A sprung flag on the end of a 200 A fuse link is held down by a link that must melt as soon as the main conductor has opened. Datum: the link's middle, on its axis.

- It starts on the upper edge of a brass slab, 12 mm above the axis, which spans 26.5 to 31.5 from the middle at the near end.
- A like slab at the far end belongs to the link's other terminal and must not be touched inside the housing.
- It leaves through a hole 15 above the axis, in a plate 31.9 to 33.9 from the middle.
- The flag's outer face is 35.4 from the middle, with a 0.6 slot open at 15 above the axis. The flag runs on up to 27.5. Through the plate, it is connected to the far terminal.
- The flag pulls with 0.5 N for years, at up to 90 °C.
- The main conductor has about 0.3 mΩ, and current here must be negligible beside it.
- It must be possible to pull it taut from outside.
- 200,000 a year.

High resistance and strength when warm both point to nichrome. Drawn wire of 0.2 mm, a stock size, has about 2.2 Ω over its 62 mm run. The main conductor drops 200 × 0.0003 = 0.06 V, so only about 0.03 A flows here. Full line voltage after the main conductor opens melts it. The flag's 0.5 N puts 16 MPa on its 0.031 mm².

The wire lies 4.5 mm along the near slab's edge, which gives room for a brazed joint. From there it climbs in a straight line to 15 mm above the axis at the far end, and passes the far slab with 2.6 mm to spare.

It is cut straight and threaded through. The end that stands out is gripped, pulled taut and bent up over the flag. That tail is 11.5 mm long, enough to grip and to weld, and nothing needs trimming.

The model, in OpenSCAD:

```openscad
// Indicator wire. Brazed on the near foot and threaded through straight; its tail is then pulled taut, bent over the flag's fork and welded. The origin is the link's middle, on its axis; y is up, and z points to the near end.

$fn = 96;

BODY_L = 63;
GASKET_T = 0.5;
GASKET_SQUEEZE = 0.08;
BLADE_DROP = 3;
FOOT_H = 30;
FOOT_T = 5;
PLATE_T = 2;
LEAF_T = 0.12;
FOLD_R = 0.6;
WIRE_D = 0.2;
WIRE_R = 0.3;
WIRE_Y = 15;
WIRE_LAP = 4.5;
WIRE_TAIL = 11.5;
WELD_SINK = 0.03;
BODY_END = BODY_L / 2;
PLATE_IN = BODY_END + GASKET_T - GASKET_SQUEEZE;
PLATE_OUT = PLATE_IN + PLATE_T;
FOOT_IN = BODY_END - FOOT_T;
FLAG_OUT = PLATE_OUT + 2 * (LEAF_T + FOLD_R);
WIRE_KNEE = FLAG_OUT + WIRE_D / 2 - WELD_SINK;
ANCHOR_Y = FOOT_H / 2 - BLADE_DROP + WIRE_D / 2 - WELD_SINK;

// [y, z] corners of the wire's centre line
WIRE_LINE = [
    [ANCHOR_Y, FOOT_IN + WIRE_LAP],
    [ANCHOR_Y, FOOT_IN],
    [WIRE_Y, -BODY_END],
    [WIRE_Y, -WIRE_KNEE],
    [WIRE_Y + WIRE_TAIL, -WIRE_KNEE]
];

// Direction of travel from p to q, in degrees
function heading(p, q) = atan2(q[1] - p[1], q[0] - p[0]);

// Stations [y, z, heading] round a corner p, bent to radius r from heading a0 to a1
function bend(p, a0, a1, r) =
    let (
        turn = a1 - a0,
        setback = r * tan(abs(turn) / 2),
        start = p - setback * [cos(a0), sin(a0)],
        steps = ceil(abs(turn) / 360 * $fn)
    )
    [for (i = [0 : steps])
        let (
            a = a0 + turn * i / steps,
            c = start + sign(turn) * r * [sin(a) - sin(a0), cos(a0) - cos(a)]
        )
        [c[0], c[1], a]];

// Stations along a whole line, with its inner corners bent
function stations(line, r) =
    let (last = len(line) - 1)
    [
        [line[0][0], line[0][1], heading(line[0], line[1])],
        for (i = [1 : last - 1])
            each bend(line[i], heading(line[i - 1], line[i]), heading(line[i], line[i + 1]), r),
        [line[last][0], line[last][1], heading(line[last - 1], line[last])]
    ];

// Round wire of diameter d along a line in the YZ plane
module wire(line, d, r) {
    path = stations(line, r);
    n = $fn;
    last = len(path) - 1;

    points = [
        for (s = path, j = [0 : n - 1])
            let (u = 360 * j / n, across = d / 2 * sin(u))
            [d / 2 * cos(u), s[0] - across * sin(s[2]), s[1] + across * cos(s[2])]
    ];
    sides = [
        for (i = [0 : last - 1], j = [0 : n - 1])
            let (
                k = (j + 1) % n,
                p0 = i * n + j,
                p1 = i * n + k,
                p2 = (i + 1) * n + k,
                p3 = (i + 1) * n + j
            )
            each [[p0, p1, p2], [p0, p2, p3]]
    ];
    start_cap = [for (j = [n - 1 : -1 : 0]) j];
    end_cap = [for (j = [0 : n - 1]) last * n + j];

    polyhedron(points = points, faces = concat([start_cap], sides, [end_cap]), convexity = 4);
}

wire(WIRE_LINE, WIRE_D, WIRE_R);
```
